In a substation's rear double door only the right leaf has a lock. The left leaf, this part, must be held shut by the right one along their meeting edge. Distances are from the doorway's middle, heights above the foundation, depths from the door's face.

- Its hinge post is 1105 mm to the left. Floor: 103 mm. Head: 2000 mm.
- The right leaf begins 3 mm right of the middle, and its back is 30 mm deep.
- Both leaves shut against a bar on the floor that is 25 mm high, and a lip at the head that hangs down to 1975 mm. Both start 30 mm deep.
- Hinge plates reach 102 mm in from the post, at 420 and 1847 mm. It opens 180°.
- An 8 mm wind hook drops from above through the open leaf's lower edge, 200 mm from the hinge axis and 18 mm deep.
- Wind suction of 1 kPa puts 1.04 kN on the meeting edge.
- Rain must not blow through the joint (IP23).
- 120 a year.

What holds this leaf is a lip along its free edge. The folded edge runs back 30 mm and then turns out 22 mm. That bridges the 6 mm gap and reaches 16 mm behind the right leaf, so this leaf cannot open first, and the joint is covered against rain.

The lip is 1839 mm long. It stops 25 mm short of the leaf's top and bottom, which leaves 5 mm above the bar on the floor and 3 mm below the lip at the head. Suction loads it with 1040 / 1839 = 0.57 N per mm, some 8 mm out from the bend. In 2 mm sheet that is 0.57 x 8 / 0.67, about 7 MPa.

The rest is a tray of 1099 x 1889 mm in DC01, laser-cut and folded, with edges 30 mm deep to meet the stops and stiffen the sheet. A 10 mm hole in the lower edge takes the wind hook.

CAD program (OpenSCAD, mm):

```openscad
// Rear second leaf, the left one seen from outside. x is 0 at the leaf's middle, 552.5 mm left of the doorway's;
// y is 0 on its face, and z at its lower edge, 108 mm above the foundation.

$fn = 96;

MODULE_W = 2500;
WALL_TOP = 2190;
TUBE = 40;
LINTEL_Z = WALL_TOP - TUBE;
POST_W = 145;
END_DOORWAY = MODULE_W - 2 * POST_W;
LEAF_T = 2;
LEAF_D = 30;
LEAF_Z = 108;
LEAF_GAP = 3;
HEADER_H = 150;  // over the rear doors
REAR_LEAF = [END_DOORWAY / 2 - 2 * LEAF_GAP, LINTEL_Z - LEAF_GAP - LEAF_Z - HEADER_H];
KEEPER_H = 25;
ASTRAGAL_W = 22;
STAY_HOLE = 8.6;
STAY_EYE = [200, 18];
eps = 0.01;

function polar(r, angle, centre = [0, 0]) = centre + r * [cos(angle), sin(angle)];

function bearing(a, b) = atan2(b[1] - a[1], b[0] - a[0]);

// One face of the bend at b, on the left (side = 1) or the right (side = -1) of the path a, b, c.
function bend(t, r, a, b, c, side) =
    let (
        heading = bearing(a, b),
        turn = (bearing(b, c) - heading + 540) % 360 - 180,
        hand = sign(turn),
        middle = r + t / 2,
        centre = polar(middle / cos(turn / 2), heading + turn / 2 + 90 * hand, b),
        steps = ceil($fn * abs(turn) / 360)
    )
    [for (i = [0 : steps])
        polar(middle - hand * side * t / 2, heading - 90 * hand + turn * i / steps, centre)];

function face(t, path, r, side) =
    let (n = len(path))
    concat(
        [polar(side * t / 2, bearing(path[0], path[1]) + 90, path[0])],
        [for (i = [1 : n - 2]) each bend(t, r, path[i - 1], path[i], path[i + 1], side)],
        [polar(side * t / 2, bearing(path[n - 2], path[n - 1]) + 90, path[n - 1])]
    );

// The section of sheet t thick whose middle follows the path, bent at an inside radius t.
module folded(t, path) {
    left = face(t, path, t, 1);
    right = face(t, path, t, -1);
    polygon(concat(right, [for (i = [len(left) - 1 : -1 : 0]) left[i]]));
}

// A sheet with its face on y = 0 and four edges folded back, the corners relieved.
module tray(width, height, depth, t) {
    half = (width - t) / 2;
    relief = 2.5 * t;

    translate([0, 0, relief])
        linear_extrude(height - 2 * relief)
            folded(t, [[-half, depth], [-half, t / 2], [half, t / 2], [half, depth]]);

    translate([relief - width / 2, 0, 0])
        rotate([90, 0, 90])
            linear_extrude(width - 2 * relief)
                folded(t, [[depth, t / 2], [t / 2, t / 2], [t / 2, height - t / 2], [depth, height - t / 2]]);
}

width = REAR_LEAF[0];
height = REAR_LEAF[1];
hinge = width / 2 + LEAF_GAP;
edge = (width - LEAF_T) / 2;
lip = LEAF_D + LEAF_T / 2;

difference() {
    tray(width, height, LEAF_D, LEAF_T);

    // stay hole in the bottom fold
    translate([STAY_EYE[0] - hinge, STAY_EYE[1], -eps])
        cylinder(d = STAY_HOLE + 1.4, h = LEAF_T + 2 * eps);

    // the meeting edge's fold stops short of the astragal
    translate([width / 2 - LEAF_T - eps, LEAF_D - 2 * LEAF_T, -eps])
        cube([LEAF_T + 2 * eps, 2 * LEAF_T + eps, height + 2 * eps]);
}

// astragal
translate([0, 0, KEEPER_H])
    linear_extrude(height - 2 * KEEPER_H)
        folded(LEAF_T, [[edge, LEAF_D / 2], [edge, lip], [width / 2 + ASTRAGAL_W, lip]]);
```
